Background: a magnetic crawler drives up painted or freshly blasted steel walls on four wheels. This part is the running surface of one wheel.

Requirements:
- Rim of cast aluminium: 296 mm diameter and 54 mm wide, with a recess 46 mm wide and 3 mm deep round its middle.
- The axle runs 165 mm above the wall.
- Magnets press each wheel on with 2.2 kN. Magnets hang close to the wall, so the part may flatten by no more than 2 mm.
- Side load 0.6 kN when the robot travels level; drive force up to 1.4 kN at the tread.
- It must not creep or peel off the rim.
- Grip in both directions on dusty steel with loose grit.
- 240 a year.

The rim is blasted and coated with a bonding agent for natural rubber. The rubber is then moulded and cured directly on it, which bonds it over the full width. The drive force of 1.4 kN passes through the bond near the contact patch only. With the tyre 2 mm flatter the patch is 2 × √(165² − 163²) = 51 mm long, and 1,400 N over 51 × 54 = 2,750 mm² is about 0.5 MPa; a sound bond bears several MPa. The rubber also fills the rim's recess, so a side load meets a shoulder as well as the bond.

The outside diameter is 330 mm, which leaves 17 mm of rubber over the rim's edges and 20 mm in the recess. A hard grade, 80 Shore A, is chosen to keep the flattening within 2 mm; that is to be tested.

Thirty chevron grooves, 5 mm deep and 5 mm wide at the bottom, give loose grit somewhere to go. Their walls flare by 35°, so that a tread mould of only four segments can draw outward; near the segments' ends the rubber has to give a little. Both outer edges have a 2 mm chamfer.

CAD program (FreeCAD, mm):

```python
"""Tyre."""

import math
import FreeCAD as App
import Part
from FreeCAD import Vector

TYRE_R = 165
WHEEL_R = 148
WHEEL_W = 54
GROOVES, GROOVE_W, GROOVE_DEEP, GROOVE_SWEEP, GROOVE_FLARE = 30, 5, 5, 20, 35  # the grooves flare to leave a mould of four segments
RIM_GROOVE_HALF, RIM_GROOVE_R = 23, WHEEL_R - 3  # it keys the bonded tyre, 80 Shore A
CHAMFER = 2
SEAM_ANGLE = -3  # the seam meets both chamfers inside a groove


RIM_FACE = [(WHEEL_R, WHEEL_W / 2), (WHEEL_R, RIM_GROOVE_HALF), (RIM_GROOVE_R, RIM_GROOVE_HALF)]


def tread_groove():
    """One chevron groove, standing out along X; its walls flare so that the mould's segments draw."""
    def chevron(height):
        gap, reach = GROOVE_W / 2 + height * math.tan(math.radians(GROOVE_FLARE)), WHEEL_W / 2 + 1
        spine = [(-GROOVE_SWEEP / 2, -reach), (GROOVE_SWEEP / 2, 0), (-GROOVE_SWEEP / 2, reach)]
        x = TYRE_R - GROOVE_DEEP + height
        points = [Vector(x, y + gap, z) for y, z in spine] + [Vector(x, y - gap, z) for y, z in spine[::-1]]
        return Part.makePolygon(points + points[:1])

    return Part.makeLoft([chevron(0), chevron(GROOVE_DEEP + 1)], True, True)


half = WHEEL_W / 2
section = [
    (TYRE_R - CHAMFER, -half),
    (TYRE_R, -half + CHAMFER),
    (TYRE_R, half - CHAMFER),
    (TYRE_R - CHAMFER, half),
    *RIM_FACE,
    *[(r, -z) for r, z in RIM_FACE[::-1]],
]
points = [Vector(r, 0, z) for r, z in section]
profile = Part.Face(Part.makePolygon(points + points[:1]))
profile.rotate(Vector(0, 0, 0), Vector(0, 0, 1), SEAM_ANGLE)
tyre = profile.revolve(Vector(0, 0, 0), Vector(0, 0, 1), 360)

groove = tread_groove()
grooves = [groove.rotated(Vector(0, 0, 0), Vector(0, 0, 1), k * 360 / GROOVES) for k in range(GROOVES)]
tyre = tyre.cut(grooves).removeSplitter()

result = tyre
Part.show(result)
```
